Requirements for a removable side panel near the bow of a submersible, two a year, one a side:
- It covers a flat bay. From the lower aft corner, the joint lines are at 540 forward and 510 up, shared with neighbouring panels; seams are 3 wide. A steel lip lies just under the lower edge.
- Behind it is a steel lattice with a clear window of about 350 × 400. It has M8 threads at (60, 30) and (485, 30), and on the upper joint line at (120, 510) and (390, 510), where clamps hold both panels.
- The space behind floods. Wave slap is about 5 kPa.
- One person must be able to take it off for service. Sea water.

A flat bay with a frame behind it needs only flat sheet. 5052 aluminium, 3.04 thick, resists sea water, and a panel of 537 × 508.5 weighs about 2.2 kg. Bare, it would corrode where it touches the steel lattice, the lip and the stainless screws, so panel and steel are both painted, and the screws go in with an insulating jointing paste.

Slap is the load. Over the lattice's 350 mm window, 5 kPa gives roughly 0.36 × 0.005 × 350² / 3.04² = 24 MPa, so ribs or folded edges would add nothing needed.

The sides and top are cut 1.5 short of the joint lines, which makes the 3 mm seams with the neighbours. Two holes of 9 take the lower M8 screws. The upper screws sit on the seam itself, so there the panel has only part-round notches, and the clamps hold its edge.

Two slots of 10 × 80 stand above the lower screws. The outline is cut from sheet without tooling.

The part in CadQuery (millimetres):

```python
"""Lower bow panel. x runs forward and y up; the lower aft corner that the brief measures from lies at (6500, 950)."""

import cadquery as cq

SKIN = 3.04
CLEAR = {3: 3.4, 4: 4.5, 4.8: 5.5, 6: 6.6, 8: 9, 10: 11, 12: 13.5, 16: 17.5}
S6 = 6500
BOW = 7040
FWD_SEAM = 1460
SEAM = 3
BOW_Z = 950
PAD = (52, 46)
POCKET_SLOT = (10, 80)
BUTTONS = [(x, FWD_SEAM) for x in (6620, 6890)]
PADS = [(6560, 980), (6985, 980)]

start = S6
end = BOW

aft, fwd, top = start + SEAM / 2, end - SEAM / 2, FWD_SEAM - SEAM / 2

result = (
    cq.Workplane("XY")
    .polyline([(aft, BOW_Z), (fwd, BOW_Z), (fwd, top), (aft, top)])
    .close()
    .extrude(SKIN)
    .pushPoints([*BUTTONS, *PADS])
    .circle(CLEAR[8] / 2)
    .cutBlind(SKIN)
    .pushPoints([(x, z + PAD[1] / 2 + 10 + POCKET_SLOT[1] / 2) for x, z in PADS])
    .rect(*POCKET_SLOT)
    .cutBlind(SKIN)
)
```
